Each lift cylinder of a pallet stacker needs a screwed end piece that guides its 35 mm ram, wipes it and stops the piston at full lift; 300 a year. Measured up from the barrel's end, the barrel has a ground seat of 40.4 mm reaching 10.5 mm down, and the piston's flat top face, 39 mm across, must stop at −10 mm. A head of 56 mm outside diameter and 32 mm height is welded on, threaded M45 × 1.5 from +10 to +27 mm, and the lowered ram's top seat comes down to +101 mm. The cylinder is single-acting, so the room over the piston holds air that must get out. At relief pressure the piston arrives with 17.6 kN. The wiper is 35 × 42 × 4.7 mm and the guide strip 1.5 × 9.5 mm.

The ram must run true to the barrel, and a thread can't centre it. A 40.35 mm nose therefore sits in the ground seat, and the M45 thread only holds. Nose, thread and guide bore are turned in one chucking from continuous-cast iron bar, which cuts cleanly and stands the ram's occasional touch.

The bore is 35.5 mm, so the ram runs on the strip in its 38 mm groove and not on iron. The wiper's 42 mm groove lies above it. The piston meets the nose on a ring from 35.5 to 39 mm: 17,600 / 205 = 86 MPa in compression, which suits cast iron.

A 56 mm collar, 30 mm high, seats on the head and ends at +62 mm, clear of the lowered ram's seat. It has two 5 mm holes for a hook spanner. A 3 mm cross hole below the strip lets the air out.

The part in build123d (millimetres):

```python
"""Cylinder gland. z = 0 is the nose's lower face, 10 mm below the barrel's end; z points up."""

from functools import cache
from math import acos, sin, tan
from build123d import *

X, Y, Z = Vector(1, 0, 0), Vector(0, 1, 0), Vector(0, 0, 1)
SIDES = (-1, 1)
RAM_D = 35
CYL_HEAD_D = 56
CYL_HEAD_H = 32
GLAND_THREAD = 45
GLAND_THREAD_L = 20
GLAND_H = 30
GLAND_SEAT_D, GLAND_PILOT_L = 40.4, 10  # ground in the barrel's mouth, the seat centres the gland's nose
GLAND_PILOT_D = GLAND_SEAT_D - 0.05
GLAND_L = GLAND_PILOT_L + CYL_HEAD_H
GLAND_NOSE = GLAND_L - GLAND_THREAD_L
WIPER_GROOVE = (42, 63, 68)
STRIP_T = 1.5
STRIP_W = 9.7
GLAND_STRIP_V = 50


def outline(points):
    """The face inside the points; a third number rounds that corner."""
    corners = []
    for k, p in enumerate(points):
        here = Vector(*p[:2])
        a, b = ((Vector(*points[j % len(points)][:2]) - here).normalized() for j in (k - 1, k + 1))
        if len(p) == 3 and p[2]:
            half = acos(a.dot(b)) / 2
            corners.append((here + a * (p[2] / tan(half)), here + (a + b).normalized() * (p[2] / sin(half) - p[2]), here + b * (p[2] / tan(half))))
        else:
            corners.append((here,))
    edges = []
    for corner, following in zip(corners, corners[1:] + corners[:1]):
        if len(corner) == 3:
            edges.append(Edge.make_three_point_arc(*corner))
        if (corner[-1] - following[0]).length > 1e-6:
            edges.append(Edge.make_line(corner[-1], following[0]))
    face = Face(Wire(edges))
    return face if face.normal_at().Z > 0 else -face


def facing(point, way):
    """A place at the point whose z points that way."""
    return Plane(Vector(point), z_dir=way).location


def rod(d, length, starts, way=Z, mode=Mode.ADD):
    with Locations(*[facing(p, way) for p in starts]):
        Cylinder(d / 2, length, align=(Align.CENTER, Align.CENTER, Align.MIN), mode=mode)


def drill(d, depth, starts, way=-Z):
    rod(d, depth, starts, way, Mode.SUBTRACT)


def spin(profile, place=Pos(), mode=Mode.ADD):
    """Revolves (radius, z) points about the z of the place."""
    revolve(place * Plane.XZ.location * outline(profile), Axis.Z.located(place), mode=mode)


@cache
def make_cylinder_gland():
    r, thread, nose, top = CYL_HEAD_D / 2, GLAND_THREAD / 2, GLAND_PILOT_D / 2, GLAND_L + GLAND_H
    bore, strip, (d, z0, z1) = RAM_D / 2 + 0.25, RAM_D / 2 + STRIP_T, WIPER_GROOVE
    with BuildPart() as part:
        spin([(bore, 0), (nose - 0.4, 0), (nose, 0.4), (nose, GLAND_NOSE), (thread - 1.2, GLAND_NOSE), (thread, GLAND_NOSE + 1.2),
              (thread, GLAND_L - 4), (thread - 1.3, GLAND_L - 4), (thread - 1.3, GLAND_L), (r, GLAND_L), (r, top - 2), (r - 2, top),
              (bore + 0.5, top), (bore, top - 0.5), (bore, z1), (d / 2, z1), (d / 2, z0), (bore, z0),
              (bore, GLAND_STRIP_V + STRIP_W), (strip, GLAND_STRIP_V + STRIP_W), (strip, GLAND_STRIP_V), (bore, GLAND_STRIP_V)])
        for s in SIDES:
            drill(5, 4, [(0, s * r, GLAND_L + 12)], Y * -s)  # for the hook spanner
        drill(3, r - RAM_D / 2, [(-r, 0, GLAND_L + 4)], X)  # vents the room over the piston
    return part.part


result = make_cylinder_gland()
```
